Four toothed pulleys in a robot's forearm each have a fixed lip on the inner side only, so that the belt can be slid on. Something must then close the outer side and also keep the pulley on its shaft.

- Pulley: 62.5 mm across the teeth, 14 mm wide, with a flat outer face and a 14 mm bore.
- Belt: its back runs at a radius of 32.9 mm.
- The shaft ends 0.5 mm inside the pulley's outer face and has an M5 thread on its axis.
- A cover lies 5 mm beyond the pulley's face; nothing may touch it.
- Up to 5,700 rpm, in a dry room.
- 1,600 a year, removed at each belt change.

One flat disc does both jobs. At 70 mm across it stands 35 − 32.9 = 2.1 mm above the belt's back, so the belt cannot climb over it. Because the shaft ends 0.5 mm short, the central screw pulls the disc against the pulley and not against the shaft, and the pulley is clamped to its shoulder.

With 5 mm to the cover, a raised screw head is out of the question. The disc is 3.42 mm thick, just enough to sink an M5 flat head: the countersink is 11.4 mm wide at its mouth and narrows to 5.5 mm over 2.95 mm. About 1.6 mm of air is left.

A plain round outline suits laser cutting from aluminium sheet, with the countersink made afterwards. Aluminium adds little inertia at 5,700 rpm.

The model, in CadQuery:

```python
"""Pulley flange."""

import math
import cadquery as cq

CLEARANCE = {3: 3.4, 4: 4.5, 5: 5.5, 6: 6.6, 8: 9, 10: 11, 12: 13.5, 16: 18}
FLAT_HEAD, FLAT_HEAD_SUNK = 2.24, 0.1  # ISO 10642: head by thread; how far it lies under the face


def countersink(size):
    return FLAT_HEAD * size + 2 * FLAT_HEAD_SUNK


BELT_PITCH = 5
CORD = 0.57
WRIST_TEETH = 40
PULLEY_LIP = 3.5
FLANGE_SHEET = 3.42


def pulley_radius(teeth):
    return teeth * BELT_PITCH / math.tau - CORD


r = round(pulley_radius(WRIST_TEETH) + PULLEY_LIP)

flange = (
    cq.Workplane("XY")
    .circle(r)
    .extrude(FLANGE_SHEET)
    .faces(">Z")
    .workplane(origin=(0, 0, FLANGE_SHEET))
    .cskHole(CLEARANCE[5], countersink(5), 90)
)

result = flange
```
